A motor hangs on a machine's bulkhead and carries a rotor in front of it. This part joins the two and holds the front bearing. Datum: the bulkhead's rear face; plus is forward. 150 a year.

- Bulkhead: 12 thick, bore 104, four M6 threads on a 152 circle, the first at 0°.
- Bearing 6206 (62 x 16), from -18 to -2.
- A seal carrier's 61.96 spigot reaches back to -2 and clamps the bearing. Its 100 mm flange stands 0.3 ahead of +6; four M4 screws on an 89 circle, the first at 0°, enter by 8.
- Motor housing: 130 outside, from -24 back; bore 110 for the first 4, then 107; four M5 threads on a 120 circle, the first at 45°.
- Bearing load 400 N; torque 5.4 N m; 2,000 rpm.
- Dry side of the seals.

What matters is that bearing, bulkhead and housing share one axis. So the part is turned, with the bearing's seat, the pilot and the mounting face cut in one chucking. The housing's spigot faces the other way, and is turned in a second chucking with the part trued on the bearing's seat. Aluminium 6061-T6 is light and carries heat from motor to bulkhead.

The 62 mm bore (H7) runs from the front to a shoulder at -18. Behind it the bore is 55, so the outer ring rests on a step 3.5 high. The seal carrier clamps the ring from the front, which fixes the rotor lengthwise.

A 103.95 pilot stands 6 mm into the bulkhead. The flange is 170 across and 10 thick for the M6 bolts. Behind it the body is 130 and ends in a 109.96 spigot, 3 long, for the housing.

The housing's screws come from the front. Their heads sink 9 mm into 10 mm counterbores, since the flange must lie flat on the bulkhead. Four M4 threads, 10 deep, take the seal carrier.

The model, in CadQuery:

```python
"""Front bell. z = 0 on the bulkhead."""

from math import cos, radians, sin, tan
import cadquery as cq

PITCH = {3: 0.5, 4: 0.7, 5: 0.8, 6: 1, 8: 1.25, 10: 1.5}
CORE_HOLE = {d: round(d - pitch, 1) for d, pitch in PITCH.items()}
BREAK = 0.5  # chamfer on turned edges
CLEAR = {3: 3.4, 4: 4.5, 5: 5.5, 6: 6.6, 8: 9}


def polar(radius, angle, about=(0, 0)):
    return (about[0] + radius * cos(radians(angle)), about[1] + radius * sin(radians(angle)))


def circle_of(count, diameter, start=0):
    return [polar(diameter / 2, start + 360 * k / count) for k in range(count)]


BOWL_DEEP, BOWL_BACK_T = 316, 6
LUG_LONG = 14
BULK_FRONT = -BOWL_DEEP - BOWL_BACK_T - LUG_LONG
BULK_T = 12
BULK_REAR = BULK_FRONT - BULK_T
SNUG = 0.02
BELL_FACE, BELL_PILOT, BELL_FLANGE, BELL_FLANGE_T, BELL_SUNK = BULK_REAR + 6, 104, 170, 10, (10, 9)
FRONT_BEARING = (30, 62, 16, 40.2)
FRONT_SEAT = -366
MOTOR_FRONT = -372
MOTOR_D = 130
STATOR_D = 110
ADAPTER_TAP = 10
BELL_BORES = (55, 27)
MOTOR_BOLTS, BELL_SCREWS, ADAPTER_SCREWS = circle_of(4, 152), circle_of(4, 120, 45), circle_of(4, 89)


def tap(d, depth):
    """A blind thread down from z = 0, drilled three pitches deeper, with the drill's point."""
    core, deep = CORE_HOLE[d] / 2, depth + 3 * PITCH[d]
    return (
        cq.Workplane("XZ")
        .polyline([(0, 0), (d / 2, 0), (d / 2, -depth), (core, -depth), (core, -deep), (0, -deep - core / tan(radians(59)))])
        .close()
        .revolve(360, (0, 0, 0), (0, 1, 0))
        .val()
    )


face, seat, end = BELL_FACE - BULK_REAR, FRONT_SEAT - BULK_REAR, MOTOR_FRONT - BULK_REAR
pilot, spigot = BELL_PILOT - 0.05, STATOR_D - 2 * SNUG

part = (
    cq.Workplane("XZ")
    .moveTo(FRONT_BEARING[1] / 2, seat)
    .lineTo(FRONT_BEARING[1] / 2, face - BREAK)
    .lineTo(FRONT_BEARING[1] / 2 + BREAK, face)
    .lineTo(pilot / 2 - 1, face)
    .lineTo(pilot / 2, face - 1)
    .lineTo(pilot / 2, 0)
    .lineTo(BELL_FLANGE / 2 - BREAK, 0)
    .lineTo(BELL_FLANGE / 2, -BREAK)
    .lineTo(BELL_FLANGE / 2, -BELL_FLANGE_T + BREAK)
    .lineTo(BELL_FLANGE / 2 - BREAK, -BELL_FLANGE_T)
    .lineTo(MOTOR_D / 2 + 2, -BELL_FLANGE_T)
    .tangentArcPoint((-2, -2), relative=True)
    .lineTo(MOTOR_D / 2, end + BREAK)
    .lineTo(MOTOR_D / 2 - BREAK, end)
    .lineTo(spigot / 2, end)
    .lineTo(spigot / 2, end - 3 + BREAK)
    .lineTo(spigot / 2 - BREAK, end - 3)
    .lineTo(BELL_BORES[0] / 2, end - 3)
    .lineTo(BELL_BORES[0] / 2, seat)
    .close()
    .revolve(360, (0, 0, 0), (0, 1, 0))
)

flange = cq.Workplane("XY")
part = part.copyWorkplane(flange).pushPoints(MOTOR_BOLTS).hole(CLEAR[6])
part = part.copyWorkplane(flange).pushPoints(BELL_SCREWS).cboreHole(CLEAR[5], *BELL_SUNK)

thread = tap(4, ADAPTER_TAP)
threads = (
    cq.Workplane("XY", origin=(0, 0, face))
    .pushPoints(ADAPTER_SCREWS)
    .eachpoint(lambda place: thread.moved(place))
)
result = part.cut(threads)
```
